- Takes 3 N m peak from a vehicle's motor coupling to two track sprockets, half to each.
- Datum: middle plane; plus is toward the motor.
- Two 608 bearings, 8 mm bore, lie from 3 to 10 mm on each side.
- Sprocket hubs fill 10 to 24 mm on each side. Their inner faces have slots for 3 x 18 mm cross pins, centred at ±12.5.
- A drive sleeve fills +24 to +54, with a slot for the same kind of pin at +29.5.
- Outside these come a 2 mm washer and a 9.2 mm M8 lock nut on the plus end, and a 1.6 mm washer and the same nut on the minus end.
- Track pull: 280 N, shared by the sprockets and acting at most 19 mm from the middle plane.
- Pins and wheels must come off with hand tools.
- 20 a year; dry, dusty.

The bearings fix the diameter at 8 mm, and the M8 nuts suit it, so the shaft is one plain diameter from end to end. Everything slides on from the ends and the nuts close the stack. I turn it from stainless bar, which stays clean where it is exposed at the coupling.

The stack ends at +65.2 and -34.8. Running the shaft from -38 to +68 lets both nuts engage fully, with about 3 mm showing. The ends are chamfered by 0.8 mm.

Three cross holes, at -12.5, +12.5 and +29.5, carry the drive pins. They are 3.03 mm, so the pins slip in by hand; the slots that cover them keep them in place.

The hole at +12.5 is the critical one: all 3 N m reaches it, giving 3,000 / 68 = 44 MPa of shear. Half the track pull, 6.5 mm outboard, adds at most 140 × 6.5 / 18 = 51 MPa of bending, acceptable together in this steel.

The part in build123d (millimetres):

```python
"""Drive shaft. M8 at both ends; the near end is the stub, with the sleeve that the hull's drive turns."""

from build123d import *

BEARING_BORE = 8
CROSS_PIN_D = 3
CROSS_PIN_Y = 12.5
SLEEVE_PIN_Y = 29.5
PIN_HOLE = CROSS_PIN_D + 0.03  # the pins slip in by hand, and the slots that cover them keep them in
SHAFT_NEAR = 68
SHAFT_FAR = 38
SHAFT_CHAMFER = 0.8
SHAFT_HOLES = (-CROSS_PIN_Y, CROSS_PIN_Y, SLEEVE_PIN_Y)  # the last pin keys the sleeve
STANDING = (Align.CENTER, Align.CENTER, Align.MIN)

with BuildPart() as shaft:
    with Locations((0, 0, -SHAFT_FAR)):
        Cylinder(BEARING_BORE / 2, SHAFT_FAR + SHAFT_NEAR, align=STANDING)
    chamfer(shaft.edges().filter_by(GeomType.CIRCLE), SHAFT_CHAMFER)
    with Locations(Plane.YZ), Locations(*[(0, z) for z in SHAFT_HOLES]):
        Hole(PIN_HOLE / 2)

result = shaft.part
```
